On a self-driving floor scrubber, an upright steel plate 128 mm wide carries lidar and cameras, about 4 kg in all with their centre of mass some 150 mm above its foot, and this part holds its foot to the steering column without letting their aim shift. The column is a folded sheet channel, open to the front, with inner side faces 293 mm apart; from the front edges of those sides, the upright plate's rear face lies 82 mm ahead, cable clips begin 64 mm behind, and a thick bundle of cables rises through the middle. A plastic hood is later lowered over the column, and its opening, 302 mm wide with 38 mm corner radii and its front edge 87 mm ahead, must pass; 400 a year.

A straight bar between the column's sides would sit in the cables' way, so the shelf goes round them as a U. Its front bar, 30 mm deep, backs the upright plate; two arms 32 mm wide run back along the column's sides, with a 229 mm gap between them for the cables.

The arms lie 40 mm inside the channel. That gives a good length of weld on thin sheet and ends 24 mm short of the clips.

For a hard bump I allow five times the sensors' weight, 200 N. Fore and aft, 150 mm above the shelf, that makes 30 N m, or 15 N m a side. In the arms, 32 x 8 mm each, that is 44 MPa. The corners are the weakest place, as the slant and the inner rounding leave only 21 mm between them. There the 15 N m acts askew, as 10.9 N m of bending (48 MPa) and 10.3 N m of twist (29 MPa), together about 70 MPa. S235 yields at 235 MPa, so it is strong enough, and the 8 mm is there for stiffness.

The front corners are cut off at a slant and rounded, so that the hood's opening slides past them. It is one flat laser-cut piece with no holes.

The model, in OpenSCAD:

```openscad
// Bridge shelf. Joins the column's sides round the cables.
// The front points to -y, the front edges of the column's sides lie at y = -248, and the shelf's underside at z = 0.

$fn = 96;

THICK = 8;
THIN = 2;
COLUMN_HALF = 150;
COLUMN_FRONT = -335;
COVER = 1.5;
SHELL_HALF = COLUMN_HALF - COVER;
SHELL_EDGE = -248;
BRIDGE = 4;
BRIDGE_HALF = 64;
BRIDGE_GAP = 1;

INSIDE_HALF = SHELL_HALF - THIN;
BRIDGE_FACE = COLUMN_FRONT + BRIDGE_GAP;

front = BRIDGE_FACE + BRIDGE;
rear = SHELL_EDGE + 40;

ROUND = 20;
ARM = 32;
WEB = 30;
beyond = rear + 2 * ROUND;  // keeps the rounded rear corners clear of the shelf

// A whole outline from its +x half.
function mirrored(half) = concat(
    half,
    [for (i = [len(half) - 1 : -1 : 0]) [-half[i][0], half[i][1]]]
);

// Rounds the outer corners of an outline.
module rounded(r) {
    offset(r = r) offset(delta = -r) children();
}

module outline() {
    difference() {
        rounded(ROUND)
            polygon(mirrored([
                [BRIDGE_HALF + 40, front],
                [INSIDE_HALF, front + 45],
                [INSIDE_HALF, beyond]
            ]));

        // Room for the cables, open to the rear
        rounded(ROUND)
            polygon(mirrored([
                [INSIDE_HALF - ARM, front + WEB],
                [INSIDE_HALF - ARM, beyond + ROUND]
            ]));

        // Straight rear ends of the arms
        translate([-COLUMN_HALF, rear])
            square([2 * COLUMN_HALF, 4 * ROUND]);
    }
}

linear_extrude(height = THICK) outline();
```
